- Carries a servo upright by its lower end and joins it to the part of a robot finger below.
- Datum: the mounting face below and the servo's centre line.
- Servo: lower end 28.5 mm wide and 32.0 mm thick, its end face at 4.75 mm. From 12.5 mm up it is 34.0 mm thick. Each of the two faces 32 mm apart has two M2.5 threads, 22 mm apart, at 8 mm height. It is lowered in from above.
- Below: four M2.5 screw points on a 17 mm square, with heads 2.5 mm high on the upper side. In one of the two positions a round spigot, 14.3 mm wide and 1.5 mm high, stands up in the middle, with servo wires coming out of it. They leave under the servo, front and back.
- Worst load: 18 N, 204.5 mm above the mounting face, along the 28.5 mm direction.
- Twenty a year.

A shallow U does it: a floor for the lower screws and a wall on each threaded face. It is laser-cut from 5052-H32, which bends well, and bent at 2 mm inside radius.

Sheet thickness follows from the floor. The load gives 18 × 0.2045 = 3.7 N m, or 3.7 / 0.017 / 2 = 109 N per lower screw, 7.6 mm in from the wall. Half the floor's width less a screw hole is 11.4 mm, so 2 mm sheet sees about 109 MPa. At 1.5 mm it would be 193 MPa, right at yield.

With a 2 mm floor, 2.75 mm remains under the servo: enough for the screw heads and a flat row of wires, which leave by the open ends. A 14.5 mm hole fits over the spigot.

The walls are 32.2 mm apart and 12 mm high from the mounting face, 4 mm above the side screws and 0.5 mm short of the servo's thicker part. A 0.8 mm chamfer inside their tops guides the servo in.

CAD program (build123d, mm):

```python
"""Foot bracket. The origin lies on the servo's output axis, 40 mm above the mounting face; x runs along the 28.5 mm width, and z up."""

from build123d import *

SADDLE_H = 40  # mounting face to the servo's output axis
CLEAR = {2: 2.2, 2.5: 2.8, 3: 3.4, 4: 4.5}  # clearance holes
CASE_W = 28.5
CASE_T = 34
TAIL_STEP = 1
TAIL_T = CASE_T - 2 * TAIL_STEP
CASE_SCREW_X = 11
TAIL_SCREW_Z = -32
SHEET_T, BEND_R = 2, 2
LINK_SCREWS = 17  # square of four M2.5 from a foot bracket into what carries it
SADDLE_PLAY = 0.2
FORK_LEAD_IN = 0.8
SADDLE_HALF = (TAIL_T + SADDLE_PLAY) / 2
SADDLE_PILOT, SADDLE_FLANGE, SADDLE_CORNER = 14.5, 12, 2.5


def square(side, x=0):
    return [(x + i * side / 2, j * side / 2) for i in (-1, 1) for j in (-1, 1)]


FACING = {1: Rot(-90, 0, 0), -1: Rot(90, 0, 0)}  # z outward from either threaded face
TAIL_HOLES = [Pos(x, s * TAIL_T / 2, TAIL_SCREW_Z) * FACING[s] for s in (1, -1) for x in (-CASE_SCREW_X, CASE_SCREW_X)]


def channel(inside, web, way_up, legs):
    """Section of a U in y and z: its web's outer face at z = web, and the legs toward way_up."""
    with BuildSketch() as section:
        with Locations((0, web + way_up * legs)):
            RectangleRounded(inside + 2 * SHEET_T, 2 * legs, BEND_R + SHEET_T)
            RectangleRounded(inside, 2 * (legs - SHEET_T), BEND_R, mode=Mode.SUBTRACT)
    return Plane.YZ * section.sketch


def fork_mouth(half, end, way_up):
    """Section of the lead-in between two arms that end at z = end."""
    with BuildSketch() as section:
        Polygon((-half - FORK_LEAD_IN, end), (half + FORK_LEAD_IN, end), (half, end - way_up * FORK_LEAD_IN), (-half, end - way_up * FORK_LEAD_IN), align=None)
    return Plane.YZ * section.sketch


with BuildPart() as bracket:
    extrude(channel(2 * SADDLE_HALF, -SADDLE_H, 1, SADDLE_H), CASE_W / 2, both=True)
    split(bisect_by=Plane.XY.offset(SADDLE_FLANGE - SADDLE_H), keep=Keep.BOTTOM)
    fillet(bracket.edges().filter_by(Axis.Y).group_by(Axis.Z)[-1], SADDLE_CORNER)
    extrude(fork_mouth(SADDLE_HALF, SADDLE_FLANGE - SADDLE_H, 1), CASE_W, both=True, mode=Mode.SUBTRACT)
    with Locations(TAIL_HOLES[:2]):
        Hole(CLEAR[2.5] / 2)
    with Locations((0, 0, -SADDLE_H)):
        Hole(SADDLE_PILOT / 2)
        with Locations(square(LINK_SCREWS)):
            Hole(CLEAR[2.5] / 2)

result = bracket.part
```
